Please design the gasket for the side doors of a blast cabinet. There are two doors, mirror images of each other, and we build 3,000 cabinets a year, so 6,000 gaskets.

It sits on the door's flat rim, 29 mm wide. From the lower front corner, the rim's outline is 534 mm wide and 536 high. A straight cut takes off the upper front corner, from 311 mm up the front edge to 278 mm along the top. All corners have a 58 mm radius. The frame's opening starts 33 mm inside this outline at the bottom and 21 mm elsewhere.

Shut, the rim stands 6 mm off the frame. Along the rear edge a hinge leaf 1.5 mm thick and 450 long lies in that gap. Squeeze the gasket by at least a quarter, with no more than 100 N at the latch, opposite the hinge. Inside are flying grit and a suction of up to 250 Pa.

A door this large has to seal all round without a hard pull on its latch, so the gasket is soft foam. It is cut in one closed piece on a steel-rule die, which leaves no joints at the corners to leak.

The foam is 8 mm thick and closes to 6, a squeeze of 25%. Over the hinge leaf only 4.5 mm is left, so it is squeezed by 44% there. Soft foam gives about 4 kPa at a quarter's squeeze: 4 kPa × 0.046 m² = 184 N over the door, of which the latch carries about half.

The outline follows the door's edge. The band is 25 mm wide, which fits the 29 mm flat and covers the whole 21 mm lap on the frame, with 4 mm over the opening; at the bottom, where the lap is 33 mm, it lies wholly on the frame. Inner corners have a 33 mm radius, so the width stays constant round the bends. Turned over, the same outline fits the opposite door, and one die serves both. The foam is self-adhesive on one face, which holds it on the rim. That face must lie toward the door on either side, so 3,000 gaskets a year are cut with the adhesive up and 3,000 with it down.

CAD program (build123d, mm):

```python
"""Door gasket, as on the right door seen from outside: x runs to the rear, y up.
The outline's lower front corner, before rounding, is at (-268, 34); z = 0 is the middle of the foam's thickness."""

from math import radians, sin, tan
from build123d import *

WAIST_Z = 888
DOOR_FRONT, DOOR_REAR, DOOR_PEAK, DOOR_SLOPE, DOOR_BOTTOM, DOOR_TOP, DOOR_CORNER = -268, 266, 10, 39, 922, 1458, 58
DOOR_GASKET = 25
DOOR_FOAM = 8


def sind(angle):
    return sin(radians(angle))


def tand(angle):
    return tan(radians(angle))


def spot(place, x=0, y=0, z=0):
    """A point of a placed piece, in the product."""
    return (place * Pos(x, y, z)).position


def way(place, x=0, y=0, z=1):
    """A direction of a placed piece, in the product."""
    return spot(place, x, y, z) - spot(place)


def contour(corners):
    """A closed wire through corners (x, y) or (x, y, radius)."""
    points, runs = [Vector(c[0], c[1]) for c in corners], []
    for k, (corner, point) in enumerate(zip(corners, points)):
        back, on = (points[k - 1] - point).normalized(), (points[(k + 1) % len(points)] - point).normalized()
        radius, half = corner[2] if len(corner) > 2 else 0, back.get_angle(on) / 2
        crown = point + (back + on).normalized() * (radius / sind(half) - radius) if radius else None
        runs.append((point + back * (radius / tand(half)), crown, point + on * (radius / tand(half))))
    edges = []
    for k, (start, crown, end) in enumerate(runs):
        if (start - runs[k - 1][2]).length > 1e-5:
            edges.append(Edge.make_line(runs[k - 1][2], start))
        if crown is not None:
            edges.append(Edge.make_three_point_arc(start, crown, end))
    return Wire(edges)


def inset(corners, by):
    """A counter-clockwise outline with its edges moved inward, all alike or each by its own amount; radii stay concentric."""
    amounts = by if isinstance(by, (list, tuple)) else [by] * len(corners)
    points, moved = [Vector(c[0], c[1]) for c in corners], []
    for k, point in enumerate(points):
        a, b = (point - points[k - 1]).normalized(), (points[(k + 1) % len(points)] - point).normalized()
        point = point + (b * amounts[k - 1] - a * amounts[k]) / a.cross(b).Z
        moved.append((point.X, point.Y, *(r - min(amounts[k - 1], amounts[k]) for r in corners[k][2:])))
    return moved


def pad(corners, start, end, at=Location(), mode=Mode.ADD, taper=0):
    """Extrudes an outline between two heights."""
    with BuildSketch(Plane(at).offset(start)) as sketch:
        add(Face(contour(corners)))
    return extrude(sketch.sketch, amount=abs(end - start), dir=way(at) * (end - start), taper=taper, mode=mode)


def pocket(corners, start, end, at=Location(), taper=0):
    return pad(corners, start, end, at, Mode.SUBTRACT, taper)


DOOR_OUTLINE = [(y, z - WAIST_Z, DOOR_CORNER) for y, z in ((DOOR_FRONT, DOOR_BOTTOM), (DOOR_REAR, DOOR_BOTTOM), (DOOR_REAR, DOOR_TOP), (DOOR_PEAK, DOOR_TOP),
                                                           (DOOR_FRONT, DOOR_TOP - (DOOR_PEAK - DOOR_FRONT) * tand(DOOR_SLOPE)))]

with BuildPart() as gasket:
    pad(DOOR_OUTLINE, -DOOR_FOAM / 2, DOOR_FOAM / 2)
    pocket(inset(DOOR_OUTLINE, DOOR_GASKET), -DOOR_FOAM / 2, DOOR_FOAM / 2)

result = gasket.part
```
